The lower end plate of a torch lifter locates two guide rods and lets the torch's tube slide through. It is also the slide's lower hard stop.

Datum: the tube's axis; x sideways, y toward the back plate, mm.
- Guide rods: 8 mm, at x ±21, y 0. They must be held against sliding and turning.
- Tube: 20 mm, moving up and down without touching.
- Back plate: front face at y 23, with two M3 x 10 countersunk screws at x ±12 that enter by 5 mm.
- Folded sheet cover: inner faces at x ±30 and y −22, with an M3 screw each side at y −13. It is painted and needs a little play.
- Load: 270 N downward if the slide is driven onto the plate.
- Sparks and dust from below.
- Quantity: 300 a year.

Rod spacing sets how freely the slide runs, so both rod holes are reamed to 8.02 mm in the same milling set-up as the tube's bore. The plate is 6 mm 6061-T6, anodised black.

The tube's bore is 20.6 mm. Its 0.3 mm gap all round avoids contact and still keeps most sparks out. Between this bore and each rod hole 6.7 mm of metal remains.

The plate is 59.4 mm wide, which leaves the painted cover 0.3 mm a side.

All other holes enter the edges at mid-thickness: two M3 from behind for the back plate, one M3 each side for the cover, and one M3 each side that breaks into the rod hole for a set screw.

The hard stop decides the thickness. The 270 N acts 23 mm from the back plate, so the root sees 6,210 N·mm / 356 mm³ = 17 MPa. Prising over the 3 mm half thickness, each M3 screw takes about 1 kN.

The part in OpenSCAD (millimetres):

```openscad
// Lifter bottom.

$fn = 96;

LIFT_W = 62;
COVER_T = 1;
COVER_PLAY = 0.3;
LIFT_BACK = 23;
LIFT_FRONT = -22;
END_T = 6;
GUIDE_D = 8;
GUIDE_X = 21;
END_SCREWS_X = [-12, 12];
COVER_SCREW_Y = -13;
TUBE_D = 20;
M3 = 3;
M3_CORE = 2.5;
END_HALF = LIFT_W / 2 - COVER_T - COVER_PLAY;
CORNER_R = 2;
BOTTOM_BORE = TUBE_D + 0.6;
EPS = 0.01;

// Tapped M3 hole along +z; the core goes deeper where a drilled depth is given.
module tapped(thread, depth = 0) {
    translate([0, 0, -EPS]) {
        cylinder(d = M3, h = thread + EPS);
        if (depth > thread)
            cylinder(d = M3_CORE, h = depth + EPS);
    }
}

module through_hole(d, t) {
    translate([0, 0, -EPS])
        cylinder(d = d, h = t + 2 * EPS);
}

module end_holes(t) {
    for (x = [-GUIDE_X, GUIDE_X])
        translate([x, 0, 0])
            through_hole(GUIDE_D + 0.02, t);

    for (x = END_SCREWS_X)
        translate([x, LIFT_BACK, t / 2])
            rotate([90, 0, 0])
                tapped(6, 7.5);

    for (s = [-1, 1])
        translate([s * END_HALF, COVER_SCREW_Y, t / 2])
            rotate([0, -90 * s, 0])
                tapped(6, 8);
}

module bottom_holes() {
    end_holes(END_T);

    // From the sides into the guide holes
    for (s = [-1, 1])
        translate([s * END_HALF, 0, END_T / 2])
            rotate([0, -90 * s, 0])
                tapped(END_HALF - GUIDE_X - 3);
}

// Square corners at the back, rounded ones at the front.
module end_plate_outline() {
    hull() {
        translate([-END_HALF, LIFT_FRONT + CORNER_R])
            square([2 * END_HALF, LIFT_BACK - LIFT_FRONT - CORNER_R]);
        for (s = [-1, 1])
            translate([s * (END_HALF - CORNER_R), LIFT_FRONT + CORNER_R])
                circle(r = CORNER_R);
    }
}

difference() {
    linear_extrude(height = END_T)
        end_plate_outline();
    through_hole(BOTTOM_BORE, END_T);
    bottom_holes();
}
```
